A lab instrument's upper housing and its sloping control panel both sit on the cabinet's folded roof. Liquid running into the seam between them must not get inside; it should leave at the sides. Design the seal.

Datum: spindle axis in plan, y to the rear. The roof is 230 wide and runs level from y = 115 to y = −111.2. There it bends down by 42° over a 3 mm outside radius into a flat lip 17.8 long. Housing and panel each stop 1 mm above this surface.

Passing through:
- a round opening of 212 on the axis
- four spacers, 10 across, at (±95, ±85)
- a cable gland, 12 across, at (−78, −97)
- three M4 screws through the lip, at x = 0 and ±83, 9.2 from its lower edge

It meets splashes of isopropanol and water. Yearly need: 120.

Two strips, one under each neighbour, would leave a joint exactly where the liquid enters. I make it one skin that covers roof, bend and lip over the full 230 mm.

The material is closed-cell foam, 1.5 mm thick with adhesive on one side. In the 1 mm gap it is squeezed by a third. It is cut flat, without a die, and laid over the bend by hand; a radius of 3 mm is easy for it.

The large opening matches the roof's 212 mm. That leaves about 5 mm of level skin between opening and bend, where it runs on over the lip. Its narrowest bands are the 9 mm at both sides and at the rear, so the skin has to be laid without stretching. Holes of 10.5 mm clear the spacers, which must bear metal on metal and set the squeeze under the housing. The gland gets 12.3 mm.

The three panel screws get 10.5 mm too. In plain 4.5 mm holes nothing hard would stand between panel and lip: tightened, the screws would crush the foam far beyond a third and pull the panel down with it. I ask the panel's designer for a spacer at each, like the housing's, 10 across and 1 mm thick. That still leaves about 4 mm of foam to the lip's lower edge, and 3.4 mm to the bend, where the liquid enters. A spacer doesn't seal its screw, so I also ask for a sealing washer with bonded EPDM under each of these three heads, 14 across.

The model, in FreeCAD:

```python
"""Roof gasket. One skin over the cover's roof and lip, squeezed by housing and control panel: what enters the seam between these runs off at the sides"""

from math import cos, radians, sin, tan

import FreeCAD as App
import Part
from FreeCAD import Vector

BOTH = (-1, 1)
WIDTH = 230
HALF = WIDTH / 2
NOSE = 110
SLOPE = 42
CABINET_H = 178
FOOT_H = 15
SHEET = 1.5  # every inside bend radius is one thickness
COVER_LIP = 19
GASKET_T, GASKET_GAP, SPACER = 1.5, 1, (5.3, 10)
TOP_Z = FOOT_H + CABINET_H
ROOF_Z = TOP_Z - GASKET_GAP
FRONT_Y = -HALF - NOSE
NOSE_Z = TOP_Z - NOSE * tan(radians(SLOPE))
LIP_Y = -HALF + (SHEET + GASKET_GAP) / sin(radians(SLOPE)) - GASKET_GAP / tan(radians(SLOPE))
ROOF_Y = LIP_Y + 2 * SHEET * tan(radians(SLOPE / 2))
LIP_FLAT = COVER_LIP + LIP_Y - ROOF_Y
ROW_SCREW_X, ROW_SCREW_S = 83, 139.5
HOUSING_SCREW_X, HOUSING_SCREW_Y, BOWL_OPENING = 95, 85, 212
TRAY_Z = TOP_Z + SHEET
GLAND_AT = (-78, -97)
GLAND_HOLE = 12.3


def seat(x, y, z):
    return App.Placement(Vector(x, y, z), App.Rotation())


PANEL = App.Placement(Vector(0, FRONT_Y, NOSE_Z), App.Rotation(Vector(1, 0, 0), SLOPE))
GLAND = seat(*GLAND_AT, TRAY_Z)
SLOPE_SEATS = [PANEL * seat(i * ROW_SCREW_X, ROW_SCREW_S, 0) for i in (-1, 0, 1)]
HOUSING_SEATS = [seat(i * HOUSING_SCREW_X, j * HOUSING_SCREW_Y, TRAY_Z) for i in BOTH for j in BOTH]


def holes(places, d, depth):
    drill = Part.makeCylinder(d / 2, depth, Vector(0, 0, -depth))
    return [drill.transformed(place.toMatrix()) for place in places]


centre = Vector(-HALF, ROOF_Y, ROOF_Z - 2 * SHEET)
down_slope = Vector(0, -cos(radians(SLOPE)), -sin(radians(SLOPE))) * LIP_FLAT


def on_bend(radius, angle):
    return centre + Vector(0, cos(radians(angle)), sin(radians(angle))) * radius


under, over = [
    [on_bend(2 * SHEET + rise, 90 + turn) for turn in (0, SLOPE / 2, SLOPE)]
    for rise in (0, GASKET_T)
]
lip = Part.makePolygon([under[2], under[2] + down_slope, over[2] + down_slope, over[2]])
roof = Part.makePolygon([over[0], Vector(-HALF, HALF, ROOF_Z + GASKET_T), Vector(-HALF, HALF, ROOF_Z), under[0]])
profile = Part.Wire([Part.Arc(*under).toShape()] + lip.Edges + [Part.Arc(*reversed(over)).toShape()] + roof.Edges)
gasket = Part.Face(profile).extrude(Vector(WIDTH, 0, 0))

through = 2 * (SHEET + GASKET_GAP)
gasket = gasket.cut(
    holes([seat(0, 0, TRAY_Z)], BOWL_OPENING, through)
    + holes([GLAND], GLAND_HOLE, through)
    + holes(HOUSING_SEATS + SLOPE_SEATS, SPACER[1] + 0.5, through)  # a spacer in each sets the squeeze
)

result = gasket
Part.show(result)
```
